Eight identical members tie the front and rear rectangles of a welded stainless robot frame together: 160 a year. The faces they butt against are 80 mm across, on upright posts for two of them, on the rectangles' mitred corners for four and on level rails for the two under the roof, and 980 mm apart.

Two of the eight carry the robot under the roof. There a pane lies on top, and the robot's mounting plate is welded on 80 mm below it. Each of these two carries half the robot and its plate, 350 N at mid-span, and may sag 0.05 mm. Two others, lower down, carry the conveyor while the cell is moved, 1,200 N in all. It reaches further out on one side, so the member there takes about three quarters: 900 N, with no limit on sag.

Nothing is screwed to any of them. People wipe the frame by hand every shift.

The roof position sets the height at 80 mm and asks for the most stiffness, so I size the piece there and use it in all eight places. An 80 x 80 x 3 tube in stainless 304 has I = 887,000 mm⁴. Under 350 N over 980 mm it sags FL³/48EI = 0.04 mm, taking the ends as free to turn. Aluminium of the same section would sag 0.11 mm.

The conveyor's 900 N causes about 10 MPa, so moving the cell decides nothing.

The tube is sawn square to 980 mm and has no holes, which lets one length go anywhere and leaves nothing for dirt to enter. The outer edges of the sawn ends are broken by 0.3 mm for the hands that weld them.

The model, in build123d:

```python
"""Frame rail."""

from build123d import *

TUBE, TUBE_WALL, TUBE_R = 80, 3, 5
EDGE_BREAK = 0.3
FRAME_D = 1140
X, Y, Z = Vector(1, 0, 0), Vector(0, 1, 0), Vector(0, 0, 1)
CUT = Mode.SUBTRACT


def polygon(points, radius=0):
    """An outline whose corners are rounded by radius, or by a third number of their own."""
    with BuildSketch() as outline:
        Polygon(*[p[:2] for p in points], align=None)
        for p in points:
            if r := p[2] if len(p) > 2 else radius:
                fillet(outline.vertices().sort_by_distance((*p[:2], 0))[0], r)
    return outline.sketch


def sweep_along(axis, section, span, mode=Mode.ADD):
    """Extrudes a section drawn in (y, z), (x, z) or (x, y) along x, y or z."""
    start, end = sorted(span) if isinstance(span, (tuple, list)) else (-span / 2, span / 2)
    plane, way = {"x": (Plane.YZ.offset(start), X), "y": (Plane.XZ.offset(-start), Y), "z": (Plane.XY.offset(start), Z)}[axis]
    extrude(plane * section, end - start, dir=way, mode=mode)


def box_tube(length, mitred=False, size=TUBE, wall=TUBE_WALL, radius=TUBE_R):
    with BuildSketch() as section:
        RectangleRounded(size, size, radius)
        RectangleRounded(size - 2 * wall, size - 2 * wall, radius - wall, mode=CUT)
    sweep_along("x", section.sketch, length)
    if mitred:
        a, b, c = length / 2 + 1, length / 2 - size - 1, size / 2 + 1
        sweep_along("z", polygon([(-a, -c), (a, -c), (b, c), (-b, c)]), 2 * size, Mode.INTERSECT)
    else:
        chamfer([edge for end in faces().filter_by(Axis.X) for edge in end.outer_wire().edges()], EDGE_BREAK)


with BuildPart() as rail:
    box_tube(FRAME_D - 2 * TUBE)

result = rail.part
```
